We need a lid for the motor pod of a crop-spraying quadcopter. It closes the box over the speed controller, carries the controller, and gets rid of its heat. The controller passes 26 A in hover, 42 A at the motor's rating and 80 A at peak, at 44.4 V. It sits in the propeller's downwash, in spray and air up to 40 °C.

Datum: rotor axis, and the box's rim as z = 0; x outward. The box is 50 mm wide and starts at x = -172. M3 threads for the lid are at x = -166 and -63 on the centre line. A motor bell 110 mm across turns about the datum. The controller is 66 x 40 mm, centred at x = -101. Its flat aluminium top has M3 threads at x = -114 and -76, y = ±14. Capacitors lie across it at x = -133 and rise 5.8 mm above that top. Keep below z = 25 for the folded blades.

Yearly need: 4,800.

The heat decides it: a plastic lid would insulate the controller, so the lid is the heat sink. I die-cast it in A380 and paint it, masking only the face where the controller's plate is screwed on with heat paste.

The roof is 1.8 mm thick and 4 mm above the rim. Nine fins stand on it, 3.5 mm high at 4 mm pitch. Each 4 mm of flat roof becomes 4 + 2 × 3.5 = 11 mm of surface, 2.75 times as much. They run along the arm, and the die forms them in its opening direction with 3° of draft. The temperature at full load is still to be tested.

Over the capacitors the roof rises to 10.5 mm, which leaves them 0.7 mm. The outer end is cut to a curve 1 mm clear of the motor bell. The fins are cleared round the four controller screws, and the two lid screws sit in recesses with 2 mm of metal under their heads.

The model, in CadQuery:

```python
"""Controller cover. The speed controller's heat sink: its power stage is screwed to the underside on heat paste, and the fins stand in the downwash."""

import cadquery as cq

POD_START = -172
POD_HALF = 25
MOTOR_D = 110
COVER_SCREWS = (-166, -63)


def pad(x0, x1, half, radius, height):
    """A drafted block with rounded corners, standing on z = 0."""
    sketch = cq.Sketch().rect(x1 - x0, 2 * half).vertices().fillet(radius)
    return cq.Workplane("XY", origin=((x0 + x1) / 2, 0, 0)).placeSketch(sketch).extrude(height, taper=14)


def rod(x, y, z0, z1, d, end_d):
    """A round boss or, cut, a hole, tapering from d to end_d."""
    return cq.Workplane(obj=cq.Solid.makeCone(d / 2, end_d / 2, z1 - z0, cq.Vector(x, y, z0), cq.Vector(0, 0, 1)))


COVER_WALL, COVER_LOW, COVER_HUMP, HUMP_X, COVER_BOSS = 1.8, 4, 10.5, (-160, -122), 2
FIN_PITCH, FIN_HEIGHT, FIN_THICK, FIN_END = 4, 3.5, 1.7, -68
ESC_SCREWS = [(x, y) for x in (-114, -76) for y in (-14, 14)]


def cover_form(wall):
    half = POD_HALF - wall
    low = pad(POD_START + wall, -30, half, 4 - wall, COVER_LOW - wall)
    hump = pad(HUMP_X[0] + wall, HUMP_X[1] - wall, half - 1.5, 5 - wall, COVER_HUMP - wall)
    return low.union(hump).cut(rod(0, 0, 0, COVER_HUMP, MOTOR_D + 2 + 2 * wall, MOTOR_D + 3 + 2 * wall))


fin_start = HUMP_X[1] - 2.5
fins = (
    cq.Workplane("XY", origin=((fin_start + FIN_END) / 2, 0, COVER_LOW))
    .pushPoints([(0, n * FIN_PITCH) for n in range(-4, 5)])
    .rect(FIN_END - fin_start, FIN_THICK)
    .extrude(FIN_HEIGHT, taper=3)
)
for x, y in ESC_SCREWS:
    fins = fins.cut(rod(x, y, COVER_LOW, COVER_HUMP, 7.4, 8))

cover = cover_form(0).union(fins).cut(cover_form(COVER_WALL))
for x in COVER_SCREWS:
    cover = (
        cover.union(rod(x, 0, 0, COVER_LOW - 1, 8.4, 9))
        .cut(rod(x, 0, COVER_BOSS, COVER_HUMP, 6, 6.6))
        .cut(cq.Workplane("XY").center(x, 0).circle(3.4 / 2).extrude(COVER_BOSS))
    )
cover = cover.cut(cq.Workplane("XY").pushPoints(ESC_SCREWS).circle(3.4 / 2).extrude(COVER_LOW))

result = cover
```
